This long side of a plasma cutting table, 600 a year, carries 27 slats and the current, and may hang the table (1,420 N, 430 N m) on four preset M16 screws (24 mm heads, 14 mm key) at x ±279.4 and ±381, z 127. From mid-length, bottom edge and outer face, end plates start at x ±453.2, notched for 31.75 mm tabs at z 31.75 and 120.65; 112 mm high cross ribs bring 31.75 x 4 mm tabs at x 0 and ±256, z 25.4 and 88.9, and corner plates at the bottom, x ±304.8 and ±406.4. Slats (2 mm) stand every 25.4 mm to x ±254, then at ±304.8, ±355.6 and ±406.4, tops at z 152.4, shoulders at y 40.1, 18.5 mm deep ears reaching y 19; 16 mm fixture bolts need four columns and three rows at each end, 50.8 mm apart, from x ±431.8, z 25.4.

The rail has to be a wall, a slat rack and a hanger at once, so I fold it from one 4 mm S235 sheet: laser cut, then two bends, the lip first. Bare steel carries the current.

- **Rack:** a 38.1 mm ledge and a 38.1 mm lip. The lip leaves the slats' shoulders 2 mm and clears the cross ribs by 2.3 mm. Slots 2.5 mm wide cross the inner bend and end in 6.35 mm round holes, whose lower arcs seat the ears with the slats' tops at ledge height.
- **Hanger:** each screw is pulled by 430 / 0.127 / 4 = 846 N. A 25.4 mm eye passes the head, and a 16.1 mm neck leaves 3.95 mm of lap a side. Notches 20 mm wide in the lip admit the key.
- **Joints:** tab slots have 0.4 mm play and relieved ends, so square tabs seat.

Two 201.2 x 101.6 mm windows between the ribs take out about 1.3 kg.

The model, in CadQuery:

```python
"""Side rail. Wall with its outer face on y = 0; ledge and lip are bent toward +y."""

import cadquery as cq

IN = 25.4
LENGTH = 36 * IN
HEIGHT = 6 * IN
T = 4
BAY = 8 * IN                        # a corner bay, over its walls and ribs
CROSS_RIB_X = (LENGTH + T) / 2 - BAY
CROSS_RIB_XS = (-CROSS_RIB_X, 0, CROSS_RIB_X)
BORDER, WINDOW_R = 1 * IN, 0.5 * IN                     # metal left round a window; its corners
HOLE_D, GRID = 16.1, 2 * IN         # the middle of 16 +0.2
COLUMNS, ROWS = 4, 3
TOP_ROW = HEIGHT - GRID / 2
KEYHOLE_D, KEYHOLE_DROP = 1 * IN, 20
KEYHOLE_XS = [side * (LENGTH / 2 - n * GRID) for side in (-1, 1) for n in (1.5, 3.5)]
SLAT_T = 2
SLAT_PITCH = 1 * IN
SLAT_XS = [n * SLAT_PITCH for n in (-16, -14, -12, *range(-10, 11), 12, 14, 16)]
SLAT_SLOT = SLAT_T + 0.5            # a slat lifts out by hand
BEND_R = T
LEDGE, LIP = 1.5 * IN, 1.5 * IN
SLOT_END_D, SLOT_DROP = 0.25 * IN, 15.5     # round ends of a slat slot; the lower one, under the top
KEY_NOTCH_W, KEY_NOTCH_R = 20, 5    # way through the lip for the 14 key of a mounting screw; its corners
TAB, RELIEF_D = 1.25 * IN, 4
PLAY = 0.4                          # in a slot: for sheet 0.3 over size and 0.1 of the cut
LEAD_IN = 1                         # chamfer on the tabs
RAIL_TAB_ZS = (1.25 * IN, 4.75 * IN)
CROSS_TAB_ZS = (1 * IN, 3.5 * IN)
BAY_X = (LENGTH - BAY) / 2
PLATE_TABS = (-GRID, GRID)


def cut_slots(wall, places, rotation=90):
    """Slots for tabs, relieved across both ends so that a square tab seats."""
    slot = (
        cq.Workplane("XZ")
        .rect(TAB + PLAY, T + PLAY)
        .extrude(-T)
        .rarray(TAB + PLAY - RELIEF_D, 1, 2, 1)
        .slot2D(T + PLAY + RELIEF_D, RELIEF_D, 90)
        .extrude(-T)
        .rotate((0, 0, 0), (0, 1, 0), rotation)
    )
    for x, z in places:
        wall = wall.cut(slot.translate((x, 0, z)))
    return wall


def cut_plate_notches(wall, bay):
    """Notches in a bottom edge, one sheet deep, for the tabs of two corner plates."""
    places = [(side * bay + tab, (T - PLAY) / 2) for side in (-1, 1) for tab in PLATE_TABS]
    return cut_slots(wall, places, rotation=0)


def add_tabs(wall, span, places):
    """Chamfered tabs on two opposite edges, a span apart, with a relief beside each root."""
    roots = [(side * span / 2, place) for side in (-1, 1) for place in places]
    tabs = (
        cq.Workplane("XZ")
        .pushPoints(roots)
        .rect(2 * T, TAB)
        .extrude(-T)
        .edges("|Y")
        .chamfer(LEAD_IN)
    )
    reliefs = [(x, z + end * (TAB + RELIEF_D) / 2) for x, z in roots for end in (-1, 1)]
    return wall.union(tabs).cut(
        cq.Workplane("XZ").pushPoints(reliefs).circle(RELIEF_D / 2).extrude(-T)
    )


def cut_windows(wall, plates, height):
    """A window between each two neighbouring plates."""
    for left, right in zip(plates, plates[1:]):
        window = (
            cq.Workplane("XZ")
            .moveTo((left + right) / 2, height / 2)
            .rect(right - left - T - 2 * BORDER, height - 2 * BORDER)
            .extrude(-T)
            .edges("|Y")
            .fillet(WINDOW_R)
        )
        wall = wall.cut(window)
    return wall


def cut_hole_grids(wall, length):
    """The fixture holes at both ends of a wall."""
    holes = [
        (side * (length / 2 - (column + 0.5) * GRID), (row + 0.5) * GRID)
        for side in (-1, 1)
        for column in range(COLUMNS)
        for row in range(ROWS)
    ]
    return wall.cut(cq.Workplane("XZ").pushPoints(holes).circle(HOLE_D / 2).extrude(-T))


outer_r = BEND_R + T
span = LENGTH - 2 * T

# wall, up to where the bend begins
wall = (
    cq.Workplane("XZ")
    .moveTo(0, (HEIGHT - outer_r) / 2)
    .rect(span, HEIGHT - outer_r)
    .extrude(-T)
)
wall = add_tabs(wall, span, RAIL_TAB_ZS)
wall = cut_windows(wall, CROSS_RIB_XS, HEIGHT)
wall = cut_hole_grids(wall, LENGTH)
# four holes of the top row open downward into keyholes
keyholes = (
    cq.Workplane("XZ")
    .pushPoints([(x, TOP_ROW - KEYHOLE_DROP) for x in KEYHOLE_XS])
    .circle(KEYHOLE_D / 2)
    .extrude(-T)
    .pushPoints([(x, TOP_ROW - KEYHOLE_DROP / 2) for x in KEYHOLE_XS])
    .rect(HOLE_D, KEYHOLE_DROP)
    .extrude(-T)
)
wall = wall.cut(keyholes)
wall = cut_slots(wall, [(x, z) for x in CROSS_RIB_XS for z in CROSS_TAB_ZS])
wall = cut_plate_notches(wall, BAY_X)

# ledge and lip
ledge = (
    cq.Workplane("YZ")
    .moveTo(0, HEIGHT - outer_r - T)
    .lineTo(0, HEIGHT - outer_r)
    .tangentArcPoint((outer_r, HEIGHT), relative=False)
    .lineTo(LEDGE - outer_r, HEIGHT)
    .tangentArcPoint((LEDGE, HEIGHT - outer_r), relative=False)
    .lineTo(LEDGE, HEIGHT - LIP)
    .lineTo(LEDGE - T, HEIGHT - LIP)
    .lineTo(LEDGE - T, HEIGHT - outer_r)
    .tangentArcPoint((LEDGE - outer_r, HEIGHT - T), relative=False)
    .lineTo(outer_r, HEIGHT - T)
    .tangentArcPoint((T, HEIGHT - outer_r), relative=False)
    .lineTo(T, HEIGHT - outer_r - T)
    .close()
    .extrude(span / 2, both=True)
)
rail = wall.union(ledge)

# slat slots across the inner bend, with a round end in the ledge and one in the lip
slat_slots = (
    cq.Workplane("XY", origin=(0, 0, HEIGHT))
    .pushPoints([(x, LEDGE) for x in SLAT_XS])
    .rect(SLAT_SLOT, LEDGE)
    .extrude(-SLOT_DROP)
    .pushPoints([(x, LEDGE / 2) for x in SLAT_XS])
    .circle(SLOT_END_D / 2)
    .extrude(-SLOT_DROP)
)
slot_ends = (
    cq.Workplane("XZ", origin=(0, LEDGE, 0))
    .pushPoints([(x, HEIGHT - SLOT_DROP) for x in SLAT_XS])
    .circle(SLOT_END_D / 2)
    .extrude(T)
)
# notches behind the keyholes
key_notches = (
    cq.Workplane("XZ", origin=(0, LEDGE, 0))
    .pushPoints([(x, TOP_ROW) for x in KEYHOLE_XS])
    .circle(KEY_NOTCH_W / 2)
    .extrude(T)
    .pushPoints([(x, TOP_ROW - LIP / 2) for x in KEYHOLE_XS])
    .rect(KEY_NOTCH_W, LIP)
    .extrude(T)
)
rail = rail.cut(slat_slots).cut(slot_ends).cut(key_notches)

lip_corners = cq.selectors.BoxSelector(
    (-span / 2 + T, LEDGE - T, HEIGHT - LIP - 1),
    (span / 2 - T, LEDGE, HEIGHT - LIP + 1),
)
rail = rail.edges("|Y").edges(lip_corners).fillet(KEY_NOTCH_R)

result = rail
```
